A robot's touch bumper is a thin face that floats 8 mm in front of the skirt on two rubber switching strips, one above the other with 142 mm between them. At each end of the face the gap behind it is open, and dust, cables or fingers could get in. Close that end. The skirt there is a corner of R132. The face must still be free to move in by 4 mm under a light touch, and come back. Indoor use, no other load; 100 pieces a year.

The filler has to yield by half its depth without holding the face off the switches, so it is soft foam and not a solid cap. It is 8 mm thick and 142 mm long, to fill the gap between skirt and face and between the two strips.

The width is my choice. Ten millimetres closes the end and gives the adhesive some area, while a wider piece would only add force against the touch. So narrow a strip also follows the R132 corner without being shaped. It is laser-cut as a plain rectangle from sheet that is adhesive on both faces, so it needs no glue and no fastener.

The model, in CadQuery:

```python
"""Bumper foam."""

import cadquery as cq

CLEARANCE = 25
SLOT_Z = 197
BUMPER_T = 10
BUMPER_FACE, EDGE_H, FOAM_W = 2, 15, 10  # its face floats on two safety edges, and foam shuts its ends

EDGE_Z = (CLEARANCE, SLOT_Z - EDGE_H)
EDGE_T = BUMPER_T - BUMPER_FACE

result = (
    cq.Workplane("XY")
    .center(0, (EDGE_Z[0] + EDGE_H + EDGE_Z[1]) / 2)
    .rect(FOAM_W, EDGE_Z[1] - EDGE_Z[0] - EDGE_H)
    .extrude(EDGE_T)
)
```
